A robot's base contains a one-shot crash buffer in a pit that is open at the top. The pit needs a cover that keeps paint out for years, yet doesn't hinder the buffer in a crash.

- The pit has a rebate 72 × 54 mm and 2 mm deep, with 11.5 mm corner radii. Its ledge is 3 mm wide. At the end where the foot comes in, the foot's slot, 32 mm wide but 48 mm in its lowest 12 mm, runs into the pit and interrupts the ledge and the rebate's wall.
- A steel nose on the turret passes 5 mm above the surrounding surface.
- In a crash, a steel foot 32 mm wide drives lengthwise into the pit by up to 40 mm, with its top level with the surrounding surface. The buffer resists with about 97 kN; the cover may add no more than 5% to that.
- It is renewed after a crash. Yearly need: 200.

This cover should be weak in one direction only: along its length, where the foot strikes its edge. A thin flat sheet buckles there and lifts out of the way.

I take 1 mm aluminium sheet, laser cut and painted. As a strut 71 mm long and 53 mm wide it buckles at about π² × 70,000 × 4.4 / 71² = 0.6 kN if its ends are free to tilt. But its cut edges stand square between the foot and the rebate's wall, and ends that can't tilt take up to four times as much: 2.4 kN, or 2.5% of the buffer's force. Aluminium of 1.52 mm would take up to 8.5 kN, or 9%, which exceeds the limit. Steel of 1 mm would take three times as much as the aluminium I chose, and exceed it too.

The outline is 71 × 53 mm with 11 mm corners, which leaves 0.5 mm for a bead of sealant all round, except over the slot, where the bead crosses the top of a foam plug instead. The sheet lies below the surrounding surface, so the passing nose can't touch it. There are no screw holes: sealant holds the lid against weather and lets go in a crash.

The lid closes only the top. Under its end at the slot the pit would stay open round the buffer, 39 mm high and 32 mm wide, but 48 mm wide in the lowest 12 mm, and paint mist could drift in. So a plug of soft closed-cell foam goes in with each lid. In the slot it would be only 1 mm thick beside the buffer, which is 30 mm across, and would tear. I put it just inside the pit, which is 48 mm wide: a block 49 mm wide, 40 mm high and 15 mm long, with its two upright corners toward the slot rounded to 8.5 mm, and a 28 mm hole centred 23 mm above its foot. It is slipped on the buffer before the buffer is lowered in, and the disc cut from its hole is pushed into the buffer's hollow end. The lid squeezes the plug by 1 mm, so tape holds the lid down until the sealant has set.

In a crash the foot pushes the foam along and crushes it. Plug and disc have 1,630 mm² between them, and at about 0.2 MPa they add 0.3 kN. With the lid that makes 2.7 kN, or 2.8% of the buffer's force, which is within the limit.

The model, in CadQuery, is of the lid alone:

```python
"""Buffer lid. It keeps paint out of the buffer's room, and the stop pin's foot buckles it out in a crash. A separate foam plug closes the room toward the slot."""

import cadquery as cq

LEAD = 0.5
THIN_T = 1  # thin enough to buckle easily even with its ends held square
STOP_TEE = (48, 12)
CRUSH_ROOM_L = 66
CRUSH_ROOM_R = 8.5
CRUSH_LID_LAP = 3

growth = CRUSH_LID_LAP - LEAD
r = CRUSH_ROOM_R + growth
thickness = THIN_T

lid = (
    cq.Workplane("XY")
    .rect(CRUSH_ROOM_L + 2 * growth, STOP_TEE[0] + 2 * growth)
    .extrude(thickness)
    .edges("|Z")
    .fillet(r)
)

result = lid
```
